A quadcopter lands on gravel, on one foot under each motor. Datum: the motor axis at the arm's underside, x outward along the arm, in mm.

- The arm is 6 thick. It has an 8 hole on the axis with a keyway 1.8 wide reaching 7.9 inboard, and a hexagonal tip, 12.2 across flats, centred at x = 15.
- M3 motor screws come from below at ±45 and ±135 degrees, 8 to 9.5 from the axis. The outer two may pass through the foot; the inner two must stay free. All should enter the motor by 4, in stock lengths.
- The motor's 5 mm shaft end may reach down through the hole.
- The frame's lowest point is 6 below the arm's underside and needs 6 of ground clearance.
- A hard landing puts 100 N on one foot.
- Frames are sold without motors, so the foot must hold by itself yet pull off by hand.
- Volume: 40,000 a year.

At 40,000 a year a mould pays. Two motor screws clamp through the foot, which rules out rubber, since it would creep and let them loosen; glass-filled nylon holds.

The foot stands 13.5 mm below the arm, 1.5 mm more than the clearance needs. It is a V-shaped keel with rounded edges and a sloping nose, so that it slides over stones. The screw wells have 2 mm floors: M3x12 through floor and arm enters the motor by 12 - 2 - 6 = 4 mm, as M3x10 does beside it. Inboard the foot shrinks to a narrow fin that leaves the inner screws free.

A teardrop spigot, 4.5 mm high, keys into the arm with 0.1 mm of play. Three narrow crush ribs, 0.09 mm tight on the diameter, hold it until the motor is fitted. A collar as high as the arm wraps its tip. The spigot is bored 6.2 mm for the shaft end.

A hexagonal pocket in the nose and a small core thin the thick sections. The outer walls, bore and pockets have 1 degree of draft.

The model, in CadQuery:

```python
"""Foot."""

import math
import cadquery as cq

ARM_T = 6
TIP_X = 15
TIP_FLATS = 12.2
SLOT_CIRCLES = (16, 19)  # motor base, M3 holes 16 to 19 apart
SHAFT_HOLE_D, KEY_W, KEY_L, KEY_BLEND = 8, 1.8, 7, 5


def hexagon_end(flats, radius):
    """Shoulder and point of a hexagon about the arm's tip."""
    side = flats / math.sqrt(3)
    return [(TIP_X + side / 2, flats / 2, radius), (TIP_X + side, 0, radius)]


FOOT_H, KEEL_ANGLE, KEEL_R, NOSE_X, NOSE_ANGLE, DRAFT = 13.5, 31, 3, 6.6, 35, 1
FOOT_W, FOOT_EDGE_R = 21.4, 0.5
COLLAR_FLATS, COLLAR_FROM, COLLAR_PLAY, COLLAR_R = 16.2, 12.3, 0.2, 0.4
FOOT_EDGE = [(-8.4, 1.3, 1), (-4.6, 1.3, 2), (3.4, FOOT_W / 2, 1.5), (9.6, FOOT_W / 2, 2.5), (11, COLLAR_FLATS / 2, 1), *hexagon_end(COLLAR_FLATS, 1)]
COLLAR_EDGE = [*hexagon_end(COLLAR_FLATS, 1)[::-1], (COLLAR_FROM, COLLAR_FLATS / 2, 0.6), (COLLAR_FROM, 6.9, 0.6),
               (13.8, TIP_FLATS / 2 + COLLAR_PLAY, 3), *hexagon_end(TIP_FLATS + 2 * COLLAR_PLAY, 0.8)]
SPIGOT_H, SPIGOT_LEAD, BORE_D, BORE_DEPTH = 4.5, 0.3, 6.2, 10.5
SPIGOT_PLAY = 0.1  # all round ring and key
SPIGOT_RIBS, SPIGOT_RIB_W, SPIGOT_GRIP = 3, 0.5, 0.09  # crush ribs, tight on the diameter: the foot goes on and off by hand
WELL_W, WELL_SLOT_W = 5.9, 3.3  # for two of the motor's M3 screws, over the whole length of the arm's slots
WELL_FLOOR = 2  # M3x12 through the foot and M3x10 beside it both enter the motor by 4; 500 N a screw is 40 MPa on the nylon that the slot leaves under a 5.7 head
CORE_X, CORE_D = 6.7, 2.8  # cores out the keel from the arm's side
POCKET_FLATS, POCKET_R, POCKET_FLOOR, FLOOR_BLEND = 9.2, 1, 1.5, 0.6
KEEL_RISE = KEEL_R * (1 / math.cos(math.radians(KEEL_ANGLE)) - 1)
DRAFT_SLOPE = math.tan(math.radians(DRAFT))


def rounded(workplane, corners, inset=0):
    """An outline through corners (x, y, radius); an inset needs them counterclockwise."""
    up = cq.Vector(0, 0, 1)
    path = []
    for before, corner, after in zip(corners[-1:] + corners, corners, corners[1:] + corners):
        point, radius = cq.Vector(*corner[:2]), corner[2]
        back, on = ((cq.Vector(*other[:2]) - point).normalized() for other in (before, after))
        leg = radius / math.tan(back.getAngle(on) / 2)
        start = point + back * leg - up.cross(back) * inset
        end = point + on * leg + up.cross(on) * inset
        path.append((start, end, radius))
    outline = workplane.moveTo(path[-1][1].x, path[-1][1].y)
    for start, end, radius in path:
        outline = outline.lineTo(start.x, start.y)
        if radius:
            outline = outline.tangentArcPoint((end.x, end.y), relative=False)
    return outline.close()


def about_y(half):
    return half + [(-x, y, r) for x, y, r in reversed(half) if x]


def about_x(half):
    return half + [(x, -y, r) for x, y, r in reversed(half) if y]


def hexagon(flats, radius):
    side = flats / math.sqrt(3)
    angles = [math.radians(60 * i) for i in range(6)]
    return [(TIP_X + side * math.cos(a), side * math.sin(a), radius) for a in angles]


def teardrop(grow=0):
    """The motor's centre hole with its keyway for the foot."""
    radius, key, blend = SHAFT_HOLE_D / 2 + grow, KEY_W / 2 + grow, KEY_BLEND - grow
    # The blend's centre, and where it touches the circle
    y = key + blend
    x = -math.sqrt((radius + blend) ** 2 - y**2)
    touch_x, touch_y = (c * radius / (radius + blend) for c in (x, y))
    return (
        cq.Workplane("XY")
        .moveTo(-KEY_L, key)
        .lineTo(x, key)
        .tangentArcPoint((touch_x, touch_y), relative=False)
        .threePointArc((radius, 0), (touch_x, -touch_y))
        .tangentArcPoint((x, -key), relative=False)
        .lineTo(-KEY_L, -key)
        .threePointArc((-KEY_L - key, 0), (-KEY_L, key))
        .close()
    )


def drafted(corners, start, end):
    """A prism from z = start to z = end that narrows by the mould's draft."""
    wires = [
        rounded(cq.Workplane("XY", origin=(0, 0, z)), corners, abs(z - start) * DRAFT_SLOPE).val()
        for z in (start, end)
    ]
    return cq.Workplane(obj=cq.Solid.makeLoft(wires, True))


def bore(diameter, x, top):
    """A drafted round core from z = top down to the bore's floor."""
    depth = top + BORE_DEPTH
    cone = cq.Solid.makeCone(
        diameter / 2, diameter / 2 - depth * DRAFT_SLOPE, depth, cq.Vector(x, 0, top), cq.Vector(0, 0, -1)
    )
    return cq.Workplane(obj=cone).faces("<Z").edges().fillet(FLOOR_BLEND)


def spigot_ribs():
    """Narrow lands round the foot's spigot, each with a lead-in."""
    lands = (
        cq.Workplane("XY")
        .polarArray(SHAFT_HOLE_D / 2, 0, 360, SPIGOT_RIBS)
        .rect(2 * SPIGOT_RIB_W, SPIGOT_RIB_W)
        .extrude(SPIGOT_H)
    )
    return (
        cq.Workplane("XY")
        .circle((SHAFT_HOLE_D + SPIGOT_GRIP) / 2)
        .extrude(SPIGOT_H)
        .faces(">Z")
        .edges()
        .chamfer(SPIGOT_LEAD)
        .intersect(lands)
    )


keel, nose, reach = math.tan(math.radians(KEEL_ANGLE)), math.tan(math.radians(NOSE_ANGLE)), 2 * FOOT_H

# Skid: a V keel with a sloping nose
vee = [(0, -FOOT_H - KEEL_RISE, KEEL_R), (reach, -FOOT_H - KEEL_RISE + reach * keel, 0)]
slope = [(NOSE_X, -FOOT_H), (NOSE_X + reach, -FOOT_H + reach * nose), (NOSE_X + reach, -reach), (NOSE_X, -reach)]
foot = (
    drafted(about_x(FOOT_EDGE)[::-1], 0, -FOOT_H - 1)
    .intersect(rounded(cq.Workplane("YZ"), about_y(vee)).extrude(reach, both=True))
    .cut(cq.Workplane("XZ").polyline(slope).close().extrude(reach, both=True))
)
foot = foot.edges().filter(lambda edge: edge.BoundingBox().zmax < -FOOT_EDGE_R).fillet(FOOT_EDGE_R)

# Collar round the arm's tip
collar = drafted(about_x(COLLAR_EDGE), 0, ARM_T).faces(">Z").edges().fillet(COLLAR_R)
foot = foot.union(collar)

# Spigot that keys into the arm and grips it by its ribs, bored to clear the motor's shaft
spigot = teardrop(-SPIGOT_PLAY).extrude(SPIGOT_H).faces(">Z").edges().chamfer(SPIGOT_LEAD)
foot = foot.union(spigot).union(spigot_ribs())
foot = foot.cut(bore(BORE_D, 0, SPIGOT_H)).cut(bore(CORE_D, CORE_X, 0))

# Screw wells and the pocket in the nose
slot_l, slot_r = (SLOT_CIRCLES[1] - SLOT_CIRCLES[0]) / 2, sum(SLOT_CIRCLES) / 4
mouth_w = WELL_W + 2 * (FOOT_H - WELL_FLOOR) * DRAFT_SLOPE
well = (
    cq.Workplane("XY", origin=(0, 0, -FOOT_H))
    .slot2D(slot_l + mouth_w, mouth_w)
    .workplane(offset=FOOT_H - WELL_FLOOR)
    .slot2D(slot_l + WELL_W, WELL_W)
    .loft(ruled=True)
    .translate((slot_r, 0, 0))
)
for angle in (-45, 45):
    foot = foot.cut(well.rotate((0, 0, 0), (0, 0, 1), angle))
well_slots = (
    cq.Workplane("XY")
    .polarArray(slot_r, -45, 90, 2)
    .slot2D(slot_l + WELL_SLOT_W, WELL_SLOT_W)
    .extrude(-WELL_FLOOR)
)
pocket = drafted(hexagon(POCKET_FLATS, POCKET_R), -FOOT_H, -POCKET_FLOOR).faces(">Z").edges().fillet(FLOOR_BLEND)
foot = foot.cut(well_slots).cut(pocket)

result = foot
```
